When 24 V is cut, six springs on a 42 mm circle, 60° apart from 0°, push this plate with 145 N onto a friction disc that bears between 28 and 36.4 mm diameter; when it returns, an electromagnet pulls the plate back over 0.15 mm, or 0.25 mm when worn. The magnet's face has an inner pole from 12 to 23 mm and an outer pole from 35.5 to 49 mm. Three 5 mm posts on the same 42 mm circle, at 90°, 210° and 330°, must guide the plate and take up to 0.95 N m from it, a 9.8 mm shaft turns through its middle, and 5,000 are made a year.

The plate closes the magnet's circuit, so it is low-carbon steel, DC01, and covers both poles: 49 mm outside, 12 mm in the bore, which clears the shaft by 1.1 mm.

Thickness follows from the flux. All of it crosses the ring at 23 mm diameter, where 3.3 mm gives π x 23 x 3.3 = 238 mm² for an inner pole of 302 mm². A thinner plate would choke the field there first.

Three notches, 5.3 mm wide, slide on the posts with 0.15 mm a side. At 21 mm radius each post takes 0.95 / 0.021 / 3 = 15 N. The notches are open outward and end 18.35 mm from the axis, just outside the lining's 18.2 mm, so the whole lining bears. They also fall between the springs.

The outline is stamped from strip. Both faces are then ground flat, as a gap of 0.15 mm leaves no room for a bowed plate.

The model, in OpenSCAD:

```openscad
// Brake armature. Covers both poles, and slides on the three spacers, which take its torque.

$fn = 96;

BRAKE_D = 49;
BRAKE_BORE = 12;
BRAKE_CIRCLE = 42;
ARMATURE = 3.3;
SPACER_D = 5;
BRAKE_SCREW_ANGLES = [90, 210, 330];

NOTCH_FILLET = 2;


module armature_notch() {
    half = SPACER_D / 2 + 0.15;
    hull() {
        for (side = [-1, 1])
            translate([BRAKE_CIRCLE / 2 - half + NOTCH_FILLET, side * (half - NOTCH_FILLET)])
                circle(NOTCH_FILLET);
        translate([BRAKE_CIRCLE / 2, -half])
            square([(BRAKE_D - BRAKE_CIRCLE) / 2 + 2, 2 * half]);
    }
}


linear_extrude(ARMATURE)
    difference() {
        circle(d = BRAKE_D);
        circle(d = BRAKE_BORE);
        for (angle = BRAKE_SCREW_ANGLES)
            rotate(angle) armature_notch();
    }
```
